- Reaction vessel for 900 mL of solvent at 0 to 110 °C, under full vacuum or 100 mbar over. The contents must be visible.
- Three openings, each for a 24/40 cone (1:10 taper, 24 mm wide end, 40 mm long). Datum: the centre mouth.
- The centre one carries an upright funnel. Its body is 68 mm across from about 100 mm above the datum. On one side its gas tube reaches 53 mm from the axis, from 57 mm up.
- Fittings in the two other openings, 24 mm across apart from a hose barb that points outward, must draw out with the funnel in place.
- A clamp with jaws 15 mm thick grips the centre neck.
- Off the clamp it rests in a rubber cone of 50° slope, 90 mm across at 19 mm above the bench and 111 mm at 32 mm.
- 2,000 a year.

Vacuum calls for a sphere. With 131 mm outside and a 2 mm wall it sees about 0.1 × 65.5/(2 × 2) = 1.6 MPa, and holds 1,073 mL. It rests in the cone on a 100 mm circle.

Upright side necks close enough to land well on the bulb would leave no room for the clamp or the fittings. These lean 17°, with mouths 118 mm apart and 14 mm below the centre one. That leaves about 25 mm between necks for the jaws, and a fitting passes the funnel's gas tube by about 14 mm.

Borosilicate 3.3 takes the solvents and the heat. The bulb is blown in a mould and the side necks are fused on, with 3 mm blends outside and 5 mm inside so that the seams have no sharp corner. After annealing, the sockets are ground. Each bore opens out below its taper, so a slightly long cone still seats. A 32.5 mm bead at each mouth stiffens it and takes a clip.

CAD program (CadQuery, mm):

```python
"""Flask; heights from the bulb's centre, which lies 120 mm below the centre mouth."""

from math import atan2, cos, sin, sqrt
import cadquery as cq

JOINT_D, JOINT_L, JOINT_TAPER = 24, 40, 1 / 10
JOINT_R = JOINT_D / 2
TIP_R = JOINT_R - JOINT_L * JOINT_TAPER / 2
SOCKET_TOP_D, SOCKET_FOOT_D, BEAD_D, BEAD_H, LEAD_IN = 28.5, 26.5, 32.5, 4.5, 0.5
BULB_R = 65.5
BULB_WALL = 2
NECK_D, CENTRE_MOUTH, NECK_BLEND = 30.5, 120, 5
SIDE_NECK_D, SIDE_MOUTH_X, SIDE_MOUTH_Z, SIDE_ANGLE, SIDE_BLEND = 28, 59, 106, 17, 3
SIDE_NECK_L = 76  # from the mouth to well inside the bulb
SIDE_NECKS = [cq.Location((side * SIDE_MOUTH_X, 0, SIDE_MOUTH_Z), (0, side * SIDE_ANGLE, 0)) for side in (-1, 1)]


def section(profile):
    """Half a section through corners (r, z). (r, z, R) is rounded; (r, z, R, rm, zm) is reached by an arc through (rm, zm)."""
    sketch = cq.Sketch()
    for a, b in zip(profile, profile[1:] + profile[:1]):
        if b[3:]:
            sketch = sketch.arc(a[:2], b[3:], b[:2])
        else:
            sketch = sketch.segment(a[:2], b[:2])
    sketch = sketch.assemble()
    for corner in profile:
        if any(corner[2:3]):
            nearest = cq.selectors.NearestToPointSelector((corner[0], corner[1], 0))
            sketch = sketch.reset().vertices(nearest).fillet(corner[2])
    return sketch.reset()


def turned(profile, place=cq.Location()):
    """The solid of a profile about the z axis of place."""
    solid = cq.Workplane("YZ").placeSketch(section(profile)).revolve(360, (0, 0), (0, 1))
    return cq.Workplane(obj=solid.val().moved(place))


def vessel(bulb, neck, blend):
    """A bulb with both side necks, blended where the tubes meet it."""
    body = turned(bulb)
    for place in SIDE_NECKS:
        body = body.union(turned(neck, place))
    return body.edges("%BSPLINE").fillet(blend)


def joint_r(depth):
    return JOINT_R - depth * JOINT_TAPER / 2


def socket_outside(mouth):
    """The beaded rim of an NS 24/40 socket."""
    return [(SOCKET_TOP_D / 2, mouth - BEAD_H - 0.8, 1.5), (BEAD_D / 2, mouth - BEAD_H + 1, 1.5), (BEAD_D / 2, mouth, 2), (0, mouth)]


def socket_inside(mouth, stock=0):
    """NS 24/40 bore, which opens out below, so that a longer cone passes; stock is what the grinding takes."""
    return [(TIP_R - stock, mouth - JOINT_L), (joint_r(LEAD_IN) - stock, mouth - LEAD_IN - stock), (JOINT_R + LEAD_IN, mouth), (0, mouth)]


def shoulder(ball, neck, blend):
    """The arc of a ball and the blend that leads from it into a neck."""
    r = neck + blend
    z = sqrt((ball + blend)**2 - r**2)
    touch, half = ball / (ball + blend), atan2(z, r) / 2
    return [(r * touch, z * touch, 0, ball, 0), (neck, z, 0, r - blend * cos(half), z - blend * sin(half))]


def bulb_profiles(stock=0):
    """Outside and inside of the bulb with its centre neck."""
    neck, foot, room = NECK_D / 2, CENTRE_MOUTH - JOINT_L, BULB_R - BULB_WALL
    bore = neck - BULB_WALL
    return ([(0, -BULB_R), *shoulder(BULB_R, neck, NECK_BLEND), (neck, foot - 1.5, 3), (SOCKET_FOOT_D / 2, foot + 1.5, 3),
             *socket_outside(CENTRE_MOUTH)],
            [(0, -room), *shoulder(room, bore, NECK_BLEND + BULB_WALL), (bore, foot - 3, 2), *socket_inside(CENTRE_MOUTH, stock)])


def side_neck_profiles(stock=0):
    neck, bore = SIDE_NECK_D / 2, SIDE_NECK_D / 2 - BULB_WALL
    return ([(0, -SIDE_NECK_L), (neck, -SIDE_NECK_L), (neck, -JOINT_L - 3, 6), (SOCKET_FOOT_D / 2, 1.5 - JOINT_L, 6), *socket_outside(0)],
            [(0, -SIDE_NECK_L), (bore, -SIDE_NECK_L), (bore, -JOINT_L - 3, 3), *socket_inside(0, stock)])


(bulb, room), (neck, bore) = bulb_profiles(), side_neck_profiles()
inside = vessel(room, bore, SIDE_BLEND + BULB_WALL)
flask = vessel(bulb, neck, SIDE_BLEND).cut(inside)

result = flask
```
